The case of a benchtop parts cleaner is a sheet wrap on a flat base. The shop's brake cannot close four sides, so one rear corner is a separate piece. Design that piece. Datum: outer corner of rear and end walls, at the base's top face.

- Meet the neighbouring walls at two vertical seams, centred 156 mm along the rear and 21 mm along the end. A 24 mm wide strip of 0.8 mm 304 lies centred behind each.
- End 285.9 mm up, in a rubber seal's 0.8 mm slot.
- Take an M4 screw coming up through an 8 mm hole in the base, which has room for a rivet nut's head, 85 mm along the rear and 7 mm in.
- Clear an 8 mm wide fastener on the base, 26 mm in from the end and 25 mm from the rear.
- Let warm air out through gaps under 4 mm. Drips fall 9 mm outside the wall.
- Carry up to 125 N on the top edge.
- Resist water and detergent.
- 3,000 a year.

The strips are 304, so I use 304 too: it spot welds to them and stands detergent. The sheet is turret punched, then folded. Its 0.8 mm fits the seal's slot. Across the louvres about 115 x 0.8 = 92 mm² remains, so 125 N gives only 1.4 MPa.

Each edge stops 0.75 mm short of its seam's middle. The short end wall is thus 20.25 mm long, which leaves 11.25 mm flat on the strip for welds, clear of the corner bend.

Flanges 14 mm wide rest on the base. The rear one has a 6 mm hole for an M4 rivet nut, because 0.8 mm of sheet holds barely one turn of thread. The flanges start 0.5 mm past the corner bend and are mitred at 45°, so they do not collide when folded.

Four louvres, each 60 mm long, open downward with a 2.7 mm gap. Their hoods stand out 3.5 mm, well inside the falling drips.

The part in build123d (millimetres):

```python
"""Housing end. The origin is on the bench, under the middle of the cleaner; the brief's datum corner is at (-156, -81, 21)."""

from build123d import *

FOOT_H = 20
BASE_T = 1
BASE_SCREWS = [(-71, -74), (71, -74), (-110, 74), (110, 74), (-149, 0), (149, 0)]  # the base fits one way only
M4_CLEAR = 4.5
RIVET_D = 6
BASE_TOP = FOOT_H + BASE_T
HEIGHT = 310
LID_T = 0.6
TANK_T = 1
RIM_Z = HEIGHT - LID_T
SEAL_TOP = 1.5
SEAL_Z = RIM_Z - TANK_T
CASE_L, CASE_W, CASE_T, BEND_R, FLANGE, FLANGE_GAP = 312, 162, 0.8, 1, 14, 0.5
CASE_TOP = SEAL_Z - SEAL_TOP
CORNER_R = BEND_R + CASE_T
SEAM_GAP = 1.5
END_SEAM_X = 60  # a second seam at the back of the left end, as a closed wrap strikes the brake's punch
LOUVRE_L, LOUVRE_W, LOUVRE_H = 60, 7, 3.5  # hoods with flat slopes
LOUVRE_X, LOUVRE_ZS = -77, [56 + 14 * k for k in range(4)]
INLET_AT = (75, 90)
INLET_CUT = (27.5, 40.5)
HANDLE_Z = 227
HANDLE_R = 3
HANDLE_WALL = 2
POCKET_L = 66
POCKET_H = 40
COLLAR = (POCKET_L + 2 * HANDLE_WALL, POCKET_H + 2 * HANDLE_WALL)
HANDLE_CUT = [s + 0.4 for s in COLLAR]
HANDLE_SCREWS = [(-39, 4), (39, 4)]
CONTROL_Z = 110
KEYS = [(-42, -16), (-22, -16), (22, -16), (42, -16), (0, -28)]  # time and heat down and up, start
KEY_HOLE = 9
LCD_AT = (0, 17)
WINDOW_SIZE = (72, 24)
REAR, RIGHT, FRONT, LEFT = (Rot(0, 0, 90 * k) * Pos(0, -(CASE_W, CASE_L)[k % 2] / 2) * Rot(90, 0, 0) for k in range(4))
SEAMS = [REAR, LEFT * Pos(END_SEAM_X, 0)]
LOUVRES = [wall * Pos(x, z) for wall, x in ((REAR, LOUVRE_X), (RIGHT, 0), (LEFT, 0)) for z in LOUVRE_ZS]
HANDLES = [wall * Pos(0, HANDLE_Z) for wall in (RIGHT, LEFT)]
INLET, CONTROLS = REAR * Pos(*INLET_AT), FRONT * Pos(0, CONTROL_Z)
UP = (Align.CENTER, Align.CENTER, Align.MIN)


def louvre_hood():
    with BuildPart() as p:
        with BuildSketch(Plane.YZ):
            Polygon((-LOUVRE_W / 2, 0), (LOUVRE_W / 2, 0), (-LOUVRE_W / 2, LOUVRE_H), align=None)
        extrude(amount=LOUVRE_L / 2, both=True)
        with BuildSketch(Plane.XZ):
            Trapezoid(LOUVRE_L, LOUVRE_H, 45, align=(Align.CENTER, Align.MIN))
        extrude(amount=LOUVRE_W, both=True, mode=Mode.INTERSECT)
    return p.part


def housing_wrap():
    """All four walls, parted at the seams: the small piece, then the large one."""
    hood = louvre_hood()
    with BuildPart() as p:
        with BuildSketch(Plane.XY.offset(BASE_TOP + CORNER_R)):
            RectangleRounded(CASE_L, CASE_W, CORNER_R)
            offset(amount=-CASE_T, mode=Mode.SUBTRACT)
        extrude(amount=CASE_TOP - BASE_TOP - CORNER_R)
        for wall, length in ((REAR, CASE_L), (RIGHT, CASE_W), (FRONT, CASE_L), (LEFT, CASE_W)):  # mitred bottom flanges
            span, bend = length - 2 * (CORNER_R + FLANGE_GAP), wall * Pos(0, BASE_TOP + CORNER_R, -CORNER_R)
            with BuildSketch(Plane(bend * Rot(0, 90, 0))):
                Circle(CORNER_R)
                Circle(BEND_R, mode=Mode.SUBTRACT)
                Rectangle(CORNER_R, CORNER_R, align=Align.MAX, mode=Mode.INTERSECT)
            extrude(amount=span / 2, both=True)
            with BuildSketch(Plane(bend * Rot(-90, 0, 0)).offset(-CORNER_R)):
                Trapezoid(span, FLANGE - CORNER_R, 45, align=(Align.CENTER, Align.MIN))
            extrude(amount=CASE_T)
        with Locations([(x, y, BASE_TOP) for x, y in BASE_SCREWS]):
            Cylinder(RIVET_D / 2, CASE_T, align=UP, mode=Mode.SUBTRACT)
        with Locations(SEAMS):
            Box(SEAM_GAP, 2 * HEIGHT, 3 * FLANGE, mode=Mode.SUBTRACT)
        with Locations(LOUVRES):
            add(hood)
            add(Pos(0, 0, -CASE_T) * hood, mode=Mode.SUBTRACT)
        with BuildSketch(Plane(INLET)):
            Rectangle(*INLET_CUT)
        with BuildSketch(*map(Plane, HANDLES)):
            RectangleRounded(*HANDLE_CUT, HANDLE_R)
            with Locations(HANDLE_SCREWS):
                Circle(M4_CLEAR / 2)
        with BuildSketch(Plane(CONTROLS)):
            with Locations(LCD_AT):
                Rectangle(*WINDOW_SIZE)
            with Locations(KEYS):
                Circle(KEY_HOLE / 2)
        extrude(amount=-CASE_T, mode=Mode.SUBTRACT)
    return p.solids().sort_by(SortBy.VOLUME)


result = housing_wrap()[0]
```
